A small DC motor needs its pinion. Datum is the motor's front face. The shaft is 1.5 mm, knurled, and ends at 2.8 mm; a bearing boss round it stands 1.2 mm high.

The pinion drives an acetal wheel with 53 teeth, module 0.3, shift -0.4 and tip 16.2 mm, whose axis is 9.45 mm away and whose face runs from 1.65 to 2.45 mm, give or take its end play. The ratio is 5.3.

Motor and pinion go in together through a round seat that narrows to 4.78 mm and closes at 3.2 mm. It runs at 12,800 rpm, faster on a 6 V supply, and passes 3.4 mN m when the servo jams. It must never slip on the shaft. 50,000 a year.

Ten teeth give the ratio, and a shift of +0.4 suits the wheel at these centres and keeps so small a pinion's teeth thick at the root. The tip is 3.82 mm, so it passes the seat easily.

Between the 1.45 mm bore and the tooth roots only about 0.5 mm is left. Plastic that thin would relax on a press fit and slip, so the pinion is brass. It is turned and drilled from rod in one chucking, then hobbed and tumbled. The knurl cuts into the 0.05 mm smaller bore and locks it.

At 1.5 mm long it sits from 1.35 to 2.85 mm and overlaps the wheel by at least 0.25 mm on each side, end play included. One end of the bore has a 0.2 mm lead-in for the shaft. The tooth tips are chamfered at the other end, which enters the mesh first.

The model, in FreeCAD:

```python
"""Motor pinion; z = 0 is its end toward the motor, 1.35 mm in front of the motor's front face, and z points away from the motor."""

import math

import FreeCAD as App
import Part
from FreeCAD import Vector

STAGE_1 = (0.3, 10, 53, 0.4, -0.4, 3.82, 16.2, 15.3, 0.3)
PRESSURE_ANGLE, THINNING = 20, 0.03  # a pinion's teeth are so many modules thin; its wheel gives the rest of the backlash
PINION_L = 1.5
PINION_BORE = 1.45
PINION_LEAD = 0.2


def polar(radius, degrees, z):
    return Vector(radius * math.cos(math.radians(degrees)), radius * math.sin(math.radians(degrees)), z)


def spline(points):
    curve = Part.BSplineCurve()
    curve.interpolate(points)
    return curve.toShape()


def involute_teeth(module, teeth, shift, thinning, tip, foot, first, z):
    """A spur gear's outline, with a tooth at the angle first: involute from the diameter foot to the tip, and fully rounded roots."""
    alpha = math.radians(PRESSURE_ANGLE)
    base = module * teeth / 2 * math.cos(alpha)
    on_base = (math.pi / 2 + 2 * shift * math.tan(alpha) - thinning) / teeth + math.tan(alpha) - alpha
    start, end = (math.sqrt(max(d / 2 / base, 1) ** 2 - 1) for d in (foot, tip))
    rolls = [start + (end - start) * share for share in (0, 0.4, 0.6, 0.8, 1)]
    flank = [(base * math.hypot(1, roll), math.degrees(on_base - roll + math.atan(roll))) for roll in rolls]
    pitch, slope = 360 / teeth, math.atan(start)
    gap = math.radians(pitch / 2 - flank[0][1])
    root = flank[0][0] * (math.cos(slope) - math.sin(gap)) / math.cos(slope + gap)
    edges = []
    for k in range(teeth):
        at = first + k * pitch
        rise = [polar(r, at - a, z) for r, a in flank]
        fall = [polar(r, at + a, z) for r, a in flank]
        edges.append(spline(rise))
        edges.append(Part.LineSegment(rise[-1], fall[-1]).toShape())
        edges.append(spline(fall))
        edges.append(Part.Arc(fall[0], polar(root, at + pitch / 2, z), polar(flank[0][0], at + pitch - flank[0][1], z)).toShape())
    return Part.Face(Part.Wire(edges))


def pinion_teeth(stage, z):
    module, teeth, _, shift, _, tip, _, _, _ = stage
    return involute_teeth(module, teeth, shift, THINNING, tip, 0, 90, z)


inner = PINION_BORE / 2
outer = STAGE_1[5] / 2 + 0.01
# Lead-ins for the shaft at one end and for the mesh at the other
blank = Part.Face(Part.makePolygon([
    Vector(inner, 0, PINION_LEAD),
    Vector(inner, 0, PINION_L),
    Vector(outer - PINION_LEAD, 0, PINION_L),
    Vector(outer, 0, PINION_L - PINION_LEAD),
    Vector(outer, 0, 0),
    Vector(inner + PINION_LEAD, 0, 0),
    Vector(inner, 0, PINION_LEAD),
]))
pinion = blank.revolve(Vector(0, 0, 0), Vector(0, 0, 1), 360)
pinion = pinion.common(pinion_teeth(STAGE_1, 0).extrude(Vector(0, 0, PINION_L)))

result = pinion
Part.show(result)
```
